This is the base of a turning camera housing. Datum: turning axis and housing underside; y points to the rear.

It rides on a fixed spindle with ball bearings 35 × 62 × 14 at z 2 to 16 and 25 × 47 × 12 at z 23 to 35, and a 62 mm shaft seal at z −6 to 1. Side walls stand 140 apart (M4 at y 0, ±50; 4 mm dowels at y ±35; all z 6). At z 35 sit a worm bracket (M5 at x −59, y ±14; 3 mm dowel at x −60, y −23) and a sensor (M3 at x 30, y 0; 3 mm dowels at x 31, y ±7.5). A board bracket takes M4 at x 16 and 56, y −44. Cover sheets lie at y ±71 over 2 mm of foam; the front one takes M3 from below at x ±55, y −62.

A 100 N pull acts up to 265 mm off the axis. IP55, 100 a year.

Everything in the housing takes its place from this part, so it is milled from solid 6061-T6. The pull makes 27 N m; with 20 mm between the bearings' middles that is 1.3 kN on each, which is easy for them.

Both bearing seats are bored from below in one set-up, so they share an axis. That asks for a clear way through: the 62 seat lies below, the 47 seat above, and instead of a shoulder a circlip in a groove carries the upper bearing. The seal uses the lower end of the 62 seat, in a collar that reaches 6 below the underside.

The plate is 12 thick, so the walls' M4 screws and dowels enter its edges in the middle. A boss 74 across rises to z 35 round the bearings. It runs out to the edge at x −70, 56 wide, as a solid seat for the worm bracket. Front and rear edges end at y ±69, which leaves the foam its 2 mm.

The part in CadQuery (millimetres):

```python
"""Pan floor. The housing's underside, z 0 in the brief, lies at z 799 here; x and y are the brief's."""

import cadquery as cq

SIDES = (-1, 1)
PITCH = {3: 0.5, 4: 0.7, 5: 0.8}
SEAT = {47: 46.99, 62: 61.99}  # seats of the bearings' outer rings, M7


def grid(us, vs):
    return [(u, v) for u in us for v in vs]


def both(u):
    return (-u, u)


FOAM_SET = 2
HOUSING_X = 80
HOUSING_Y = 73
HOUSING_Z = 799
HOOD_T = 2
CHEEK_T = 10
CHEEK_X = HOUSING_X - CHEEK_T
PAN_FLOOR_T, PAN_BOSS_H = 12, 35
PAN_LOWER, PAN_UPPER = HOUSING_Z + 2, HOUSING_Z + PAN_BOSS_H - 12  # bearings 6007 and 6005
CIRCLIP_D = 49.5
CIRCLIP_GROOVE = 1.85
CHEEK_SCREWS = grid((-50, 0, 50), (0,))
CHEEK_PINS = grid(both(35), (0,))
HOOK_SCREWS = grid(both(55), (11 - HOUSING_Y,))
CARRIER_SCREWS = grid((16, 56), (-44,))
MODULE = 1
WHEEL_TEETH = 60
WORM_D = 16
CENTRES = (WORM_D + MODULE * WHEEL_TEETH) / 2
BRACKET_PINS = [(23, -22)]
BRACKET_SCREWS = grid(both(14), (-21,))
READ_HEAD_R = 30
READ_PINS = grid(both(7.5), (1,))


def turn(profile):
    """Revolves the corners (diameter, z) of a turned profile about z."""
    return cq.Workplane("XZ").polyline([(d / 2, z) for d, z in profile]).close().revolve(360, (0, 0), (0, 1))


def drilled(d, core, depth, end, plane, spots):
    tool = turn([(0, 0), (d, 0), (d, -depth), (core, -depth), (core, -end), (0, -end - 0.3 * core)]).val()
    return cq.Workplane(plane).pushPoints(spots).eachpoint(lambda place: tool.moved(place), useLocalCoordinates=True)


def tapped(d, plane, spots, depth, spare=3):
    """Blind tapped holes: the thread, then the tap drill so many pitches deeper, and its point."""
    return drilled(d, round(d - PITCH[d], 1), depth, depth + spare * PITCH[d], plane, spots)


def reamed(d, plane, spots, depth):
    """Blind holes for dowels: the reamed part, the drill a little deeper, and its point."""
    return drilled(d, d - 0.2, depth, depth + 0.6, plane, spots)


deep, top = HOUSING_Y - HOOD_T - FOAM_SET, HOUSING_Z + PAN_BOSS_H

PAN_UNIT = cq.Plane(origin=(-CENTRES, 0, top), xDir=(0, -1, 0), normal=(0, 0, 1))
READ_SEAT = cq.Plane(origin=(READ_HEAD_R, 0, top), xDir=(0, -1, 0), normal=(0, 0, 1))
FLOOR_TOP = cq.Plane(origin=(0, 0, HOUSING_Z + PAN_FLOOR_T), xDir=(1, 0, 0), normal=(0, 0, 1))
UNDERSIDE = cq.Plane(origin=(0, 0, HOUSING_Z), xDir=(-1, 0, 0), normal=(0, 0, -1))

seat = (
    cq.Workplane("XY", origin=(0, 0, HOUSING_Z))
    .circle(37)
    .extrude(PAN_BOSS_H)
    .union(
        cq.Workplane("XY", origin=(-CHEEK_X / 2, 0, HOUSING_Z))
        .rect(CHEEK_X, 56)
        .extrude(PAN_BOSS_H)
    )
    .edges("|Z")
    .filter(lambda e: -CHEEK_X + 1 < e.Center().x < -1)
    .fillet(9)
)

part = (
    cq.Workplane("XY", origin=(0, 0, HOUSING_Z))
    .rect(2 * CHEEK_X, 2 * deep)
    .extrude(PAN_FLOOR_T)
    .union(cq.Workplane("XY", origin=(0, 0, HOUSING_Z - 6)).circle(74 / 2).extrude(6))
    .union(seat)
)

part = part.cut(
    turn([
        (0, HOUSING_Z - 6), (63, HOUSING_Z - 6), (SEAT[62], HOUSING_Z - 5.5),
        (SEAT[62], PAN_LOWER + 14), (56, PAN_LOWER + 14), (56, PAN_LOWER + 15),
        (SEAT[47], PAN_LOWER + 15), (SEAT[47], top - 0.5), (48, top), (0, top),
    ])
).cut(
    cq.Workplane("XY", origin=(0, 0, PAN_UPPER - CIRCLIP_GROOVE)).circle(CIRCLIP_D / 2).extrude(CIRCLIP_GROOVE)
)

part = (
    part.cut(tapped(5, PAN_UNIT, BRACKET_SCREWS, 10))
    .cut(tapped(3, READ_SEAT, [(0, 0)], 7))
    .cut(tapped(4, FLOOR_TOP, CARRIER_SCREWS, 7))
    .cut(tapped(3, UNDERSIDE, HOOK_SCREWS, 7))
    .cut(reamed(3, PAN_UNIT, BRACKET_PINS, 6))
    .cut(reamed(3, READ_SEAT, READ_PINS, 6))
)
for s in SIDES:
    cheek = cq.Plane(origin=(s * CHEEK_X, 0, HOUSING_Z + PAN_FLOOR_T / 2), xDir=(0, 1, 0), normal=(s, 0, 0))
    part = part.cut(tapped(4, cheek, CHEEK_SCREWS, 9)).cut(reamed(4, cheek, CHEEK_PINS, 7))

result = part
```
